- Lower front shell of a pallet truck; it carries the bumper and scanners. Datum: centreline x, fork face y (negative forward), floor z.
- Covers z 45 to 268, back to y −106.
- Fits round floor plates: a 1247 mm radius front with its nose at y −332, a 36° flat at each corner from about x 322, sides at x ±362.
- M5 screws: floor edge z 50 at x ±200 and y −145; side tabs y −138, z 249; bumper z 82 at x ±80, ±240 and y −182. Bumper lead at x 120.
- Charging plate: M4 at x ±70, z 206 and 258; studs at x ±61, z 224.
- Scanners look out at z 130 to 182, from x ±152 round to y −148. Their bodies fill the corners above, from x ±302 to y −240.
- 200 a year.

A shell this long, with a shallow curve and four crisp bends, can be made from one strip without a die. The flat blank is laser cut in 3 mm S355 with its openings. The front is then bowed on the rolls and the corners are folded on the brake to a 20 mm outside radius.

The scanner openings cut deep into the corners, so the strip below them has to hold the ends together. It is 85 mm high, from z 45 to 130, and broken only by screw and cable holes. The bumper screws to it, and the floor plates back its lower edge. At the corners the openings run out at the top edge, because the scanners' bodies fill that space.

Screws pass through 5.5 mm holes into the chassis or, from inside, into the bumper. Only the charging plate has threads in the skin: M4 in 3 mm gives four turns, enough for a light plastic plate. The studs get 16 mm holes for their insulation.

CAD program (build123d, mm):

```python
"""Skirt."""

import math
from collections import namedtuple
from functools import cache
from build123d import *

NOSE_Y, BOW_R, SIDE_X, FACET_X, FACET_Y, CORNER_R, BODY_END, SKIN = -335, 1250, 365, 322, -262, 20, -106, 3
FLOOR_Z = 45
FLOOR_T = 10
SKIRT_TOP = 268
BUMPER_Z = 82
SLOT_X = 152
SLOT_Y = -148
SLOT_Z = (130, 182)
NICHE_X = 302
NICHE_Y = -240
PAD_Z = 232
INNER_X = SIDE_X - SKIN
X, Y, Z = Vector(1, 0, 0), Vector(0, 1, 0), Vector(0, 0, 1)
PITCH = {3: 0.5, 4: 0.7, 5: 0.8, 6: 1, 8: 1.25, 10: 1.5, 12: 1.75, 16: 2}
Bore = namedtuple("Bore", "at along d depth kind blind sink pitch", defaults=("drill", False, 0, 0))  # kind: drill, tap or ream


def both(half):
    """An outline's right half, continued by its mirror image."""
    return [*half, *[(-p[0], *p[1:]) for p in reversed(half)]]


def outline(points, holes=(), plane=Plane.XY):
    """A polygon of (x, y) or (x, y, corner radius), less round holes (x, y, d)."""
    with BuildSketch() as sketch:
        Polygon(*[p[:2] for p in points], align=None)
        for p in points:
            if len(p) > 2 and p[2]:
                fillet(sketch.vertices().sort_by_distance((*p[:2], 0))[0], p[2])
        for x, y, d in holes:
            with Locations((x, y)):
                Circle(d / 2, mode=Mode.SUBTRACT)
    return plane * sketch.sketch


def dot(d, x=0, y=0, plane=Plane.XY):
    return plane.location * Pos(x, y) * Face(Wire.make_circle(d / 2))


def beside(points, gap):
    """An open path moved to its left by gap; corner radii shrink to suit."""
    ways = [(Vector(b[:2]) - Vector(a[:2])).normalized() for a, b in zip(points, points[1:])]
    moved = []
    for p, a, b in zip(points, ways[:1] + ways, ways + ways[-1:]):
        q = Vector(p[:2]) + Z.cross(a + b) * (gap / (1 + a.dot(b)))
        moved.append((q.X, q.Y, p[2] - gap if len(p) > 2 else 0))
    return moved


def core(hole):
    """Diameter and depth of the drill that makes a hole."""
    if hole.kind == "tap":
        pitch = hole.pitch or PITCH[hole.d]
        return round((hole.d - pitch) * 10 + 0.01) / 10, hole.depth + 3 * pitch * hole.blind
    return (hole.d - 0.2, hole.depth + 0.5 * hole.blind) if hole.kind == "ream" else (hole.d, hole.depth)


def bore(holes, above=0):
    """Cuts machined holes: blind ones end in the drill's point. On a hollow face the cut begins above the mouth."""
    tools = []
    for hole in holes:
        r, (d, deep) = hole.d / 2, core(hole)
        mouth = [(hole.sink / 2, 0), (r, hole.sink / 2 - r)] if hole.sink else [(r, -above)]
        floor = [(d / 2, hole.depth)] * (d < hole.d) + [(d / 2, deep)] * (deep > hole.depth) + [(0, deep + 0.3 * d)] if hole.blind else [(0, hole.depth)]
        section = Face(Wire.make_polygon([(a, 0, b) for a, b in [(0, -above), *mouth, (r, hole.depth), *floor]]))
        tools.append(Plane(hole.at, z_dir=hole.along) * Solid.revolve(section, 360, Axis.Z))
    add(tools, mode=Mode.SUBTRACT)


def bow_y(x, inset=0):
    return NOSE_Y + BOW_R - math.sqrt((BOW_R - inset) ** 2 - x * x)


def bow(x, z, inset=0):
    """A point of the curved front, and the way out of it."""
    return Vector(x, bow_y(x, inset), z), Vector(x, bow_y(x, inset) - NOSE_Y - BOW_R, 0).normalized()


def bow_plane(x, z):
    at, out = bow(x, z)
    return Plane(at, x_dir=Z.cross(out), z_dir=out)


FACET_WAY = (Vector(SIDE_X, FACET_Y) - Vector(FACET_X, bow_y(FACET_X))).normalized()


@cache
def plan(inset, end=BODY_END):
    """The body seen from above: a bowed front, a facet at each corner and straight sides."""
    corner = Vector(SIDE_X, FACET_Y)
    half = [p[:2] for p in beside([tuple(corner - FACET_WAY * 250)[:2], (SIDE_X, FACET_Y), (SIDE_X, end)], inset)]
    with BuildSketch() as sketch:
        Polygon(*both(half), align=None)
        with Locations((0, NOSE_Y + BOW_R)):
            Circle(BOW_R - inset, mode=Mode.INTERSECT)
        fillet(sketch.vertices().filter_by(lambda v: v.Y < end - 1), CORNER_R - inset)
    return sketch.sketch


def wrap_section():
    return plan(0) - plan(SKIN)


FLOOR_HOLES = [Bore(bow(200, 0, SKIN)[0], -bow(200, 0, SKIN)[1], 5, 12, "tap", True), Bore((INNER_X, -145, 0), -X, 5, 12, "tap", True)]
SKIRT_SCREW = (-138, 249)


def through_bow(sketch, x, z):
    extrude(bow_plane(x, z) * sketch, 12, both=True, mode=Mode.SUBTRACT)


def through_side(sketch, s):
    extrude(Pos(s * SIDE_X) * sketch, 2 * SKIN, both=True, mode=Mode.SUBTRACT)


BUMPER_XS, BUMPER_Y = (80, 240), -182
PAD_SCREW_AT, PAD_STUD_X, PAD_STUD_V = [(i * 70, j * 26) for i in (1, -1) for j in (1, -1)], 61, -8
SKIRT_PAD = [Bore((x, bow_y(x), PAD_Z + v), Y, 4, SKIN + 0.2, "tap") for x, v in PAD_SCREW_AT]

with BuildPart() as skirt:
    extrude(Pos(0, 0, FLOOR_Z) * wrap_section(), SKIRT_TOP - FLOOR_Z, dir=Z)
    for s in (1, -1):
        for x, y, top in ((SLOT_X, SLOT_Y, SLOT_Z[1]), (NICHE_X, NICHE_Y, SKIRT_TOP)):  # scanner slots; the niches are open above
            at, out = bow(x, 0)
            ends = [at - out * 9, at + out * 30, Vector(400, -360), Vector(400, y), Vector(SIDE_X - 9, y), Vector(NICHE_X, NICHE_Y)]
            extrude(outline([(s * p.X, p.Y) for p in ends], plane=Plane.XY.offset(SLOT_Z[0])), top - SLOT_Z[0], dir=Z, mode=Mode.SUBTRACT)
        floor_z = FLOOR_Z + FLOOR_T / 2
        for x, z, d in [(200 * BOW_R / (BOW_R - SKIN), floor_z, 5.5), *[(x, BUMPER_Z, 5.5) for x in BUMPER_XS], (PAD_STUD_X, PAD_Z + PAD_STUD_V, 16)]:
            through_bow(dot(d), s * x, z)
        for y, z in (SKIRT_SCREW, (FLOOR_HOLES[1].at[1], floor_z), (BUMPER_Y, BUMPER_Z)):
            through_side(dot(5.5, y, z, Plane.YZ), s)
    through_bow(dot(8), 120, BUMPER_Z)  # the bumper's lead
    bore(SKIRT_PAD, 1)

result = skirt.part
```
